- Left wall of a short belt conveyor for fruit boxes; 20 a year.
- Datum: the wall's inner face, on top of the cross beams, at mid-length. y runs along travel, z up. Belt surface at z = 180.
- Cross beams: y = -440 and 240, with M8 threads 20 mm outboard.
- Drum shafts: 20 mm with 14 mm flats, at y = ±600, z = 138, moving ±10 along y. Bolted plates outside hold them, with M8 at y = ±530, z = 121 and 155. Pull: about 600 N per shaft end.
- Tension lug: M5 at y = -487, z = 127 and 149.
- Belt bed: M5 at y = ±380, z = 156.
- End guards: M5 at y = ±662, z = 132 and 158, adjustable 10 mm along y.
- Box guide: M6 at z = 210, y = -520, 0 and 520.
- Stop pin: 12 mm at y = 306, z = 210, with M6 24 mm either side.
- Sensors: M12 x 1 at y = -280 and 250, z = 188.
- Juice and wet cleaning.

Nearly everything on this conveyor hangs on one upright wall, so hole positions matter most. A laser cuts them all in one blank of 3 mm stainless 304, which also stands up to juice. One bend then makes the foot.

The wall is 1,350 mm long and 230 high, which leaves 20 mm of sheet above the guide's screws. The foot turns outward to 34 mm, so its M8 holes can be reached beside the belt.

The drum pull acts in the plane of the sheet, where it is stiff. Each shaft passes a 44 x 15 mm window: the flats fit the height, and the length gives the 10 mm of movement each way. The shaft plates bolt to M8 weld nuts in 9 mm holes, because 3 mm of sheet is too thin for that thread. The end guards get slots with 10 mm of travel. The sensor holes are tapped M12 x 1.

The part in FreeCAD (millimetres):

```python
"""Left conveyor side."""

import math

import FreeCAD as App
import Part
from FreeCAD import Vector

DRIVE_Z = 500
DRIVE_BEAM_Y = (-440, 240)
SHEET = 3
SWITCH_D = 12
CONVEYOR_L = 1350
CONVEYOR_H = 230
CONVEYOR_FOOT = 20
DRUM_D = 80
DRUM_Y = 600
DRUM_Z = 638
BAND_T = 2
DRUM_SHAFT = 20
DRUM_FLATS = 14
SHAFT_PLATE_Y = (505, 625)
SHAFT_BOLT = (530, 17)
LUG = (36, 12, 14)
LUG_SCREW = 11
LUG_GAP = 12
TAKE_UP = 10
LUG_Y = LUG_GAP + LUG[1] / 2 - SHAFT_PLATE_Y[0]
BAND_Z = DRUM_Z + DRUM_D / 2 + BAND_T
BED_SCREW_Y = (-380, 380)
BED_SCREW_Z = BAND_Z - 24
NIP_SCREW_Y = 662
NIP_SCREW_Z = (BAND_Z - 22, BAND_Z - 48)
GUIDE_Z = BAND_Z + 30
GUIDE_SCREW_Y = (-520, 0, 520)
BOX, BELT_EYE_Y, BELT_EYE_Z = (200, 300, 110), (-280, 250), BAND_Z + 8
STOP_D = 12
STOP_SCREW = 24
STOP_Y = BOX[1] + STOP_D / 2
CLEAR = {5: 5.5, 6: 6.6, 8: 9, 10: 11}  # ISO 273 medium clearance holes
WELD_HOLE = {6: 7, 8: 9}
X = Vector(1, 0, 0)
Z = Vector(0, 0, 1)
BOTH = (-1, 1)


def corners(x, y):
    return [(i * x, k * y) for i in BOTH for k in BOTH]


def drill(d, points, way, depth):
    return [Part.makeCylinder(d / 2, depth, Vector(*p), way) for p in points]


def pad(w, h, r, depth, points):
    """Rounded rectangles in the YZ plane, extruded along x."""
    pads = []
    for y, z in points:
        box = Part.makeBox(depth, w, h, Vector(0, y - w / 2, z - h / 2))
        pads.append(box.makeFillet(r, [e for e in box.Edges if e.BoundBox.XLength > depth / 2]))
    return pads


def slots(d, travel, depth, points):
    """Round-ended slots along y, extruded along x."""
    r, a = d / 2, travel / 2
    tools = []
    for y, z in points:
        p1, p2 = Vector(0, y - a, z - r), Vector(0, y + a, z - r)
        p3, p4 = Vector(0, y + a, z + r), Vector(0, y - a, z + r)
        outline = Part.Wire([
            Part.LineSegment(p1, p2).toShape(),
            Part.Arc(p2, Vector(0, y + a + r, z), p3).toShape(),
            Part.LineSegment(p3, p4).toShape(),
            Part.Arc(p4, Vector(0, y - a - r, z), p1).toShape(),
        ])
        tools.append(Part.Face(outline).extrude(X * depth))
    return tools


def folded(w, h, t, span):
    """Sheet of thickness t with a square bend of inside radius t, over a span along y."""
    def point(x, z):
        return Vector(x, -span / 2, z)

    c = 2 * t  # centre of the bend, in x and z
    outside = c - 2 * t * math.sqrt(0.5)
    inside = c - t * math.sqrt(0.5)
    section = Part.Wire([
        Part.LineSegment(point(0, h), point(0, c)).toShape(),
        Part.Arc(point(0, c), point(outside, outside), point(c, 0)).toShape(),
        Part.LineSegment(point(c, 0), point(w, 0)).toShape(),
        Part.LineSegment(point(w, 0), point(w, t)).toShape(),
        Part.LineSegment(point(w, t), point(c, t)).toShape(),
        Part.Arc(point(c, t), point(inside, inside), point(t, c)).toShape(),
        Part.LineSegment(point(t, c), point(t, h)).toShape(),
        Part.LineSegment(point(t, h), point(0, h)).toShape(),
    ])
    return Part.Face(section).extrude(Vector(0, span, 0))


SHAFT_NUTS = [(0, y, DRUM_Z - DRIVE_Z + z) for y, z in corners(*SHAFT_BOLT)]
GUIDE_HOLES_Y = [*GUIDE_SCREW_Y, *(STOP_Y + k * STOP_SCREW for k in BOTH)]


def make_conveyor_side():
    drum, guide = DRUM_Z - DRIVE_Z, GUIDE_Z - DRIVE_Z
    side = folded(CONVEYOR_FOOT + 14, CONVEYOR_H, SHEET, CONVEYOR_L)
    holes = pad(DRUM_SHAFT + 2 * TAKE_UP + 4, DRUM_FLATS + 1, 2, SHEET, [(k * DRUM_Y, drum) for k in BOTH])
    holes += slots(CLEAR[5], TAKE_UP, SHEET, [(k * NIP_SCREW_Y, z - DRIVE_Z) for k in BOTH for z in NIP_SCREW_Z])
    holes += drill(WELD_HOLE[8], SHAFT_NUTS, X, SHEET)
    holes += drill(CLEAR[5], [(0, y, BED_SCREW_Z - DRIVE_Z) for y in BED_SCREW_Y] + [(0, LUG_Y, drum + k * LUG_SCREW) for k in BOTH], X, SHEET)
    holes += drill(CLEAR[6], [(0, y, guide) for y in GUIDE_HOLES_Y], X, SHEET)
    holes += drill(STOP_D + 2, [(0, STOP_Y, guide)], X, SHEET)
    holes += drill(SWITCH_D, [(0, y, BELT_EYE_Z - DRIVE_Z) for y in BELT_EYE_Y], X, SHEET)  # M12 x 1
    holes += drill(CLEAR[8], [(CONVEYOR_FOOT, y, 0) for y in DRIVE_BEAM_Y], Z, SHEET)
    return side.cut(holes)


right = make_conveyor_side()

result = right.mirror(Vector(0, 0, 0), X)
Part.show(result)
```
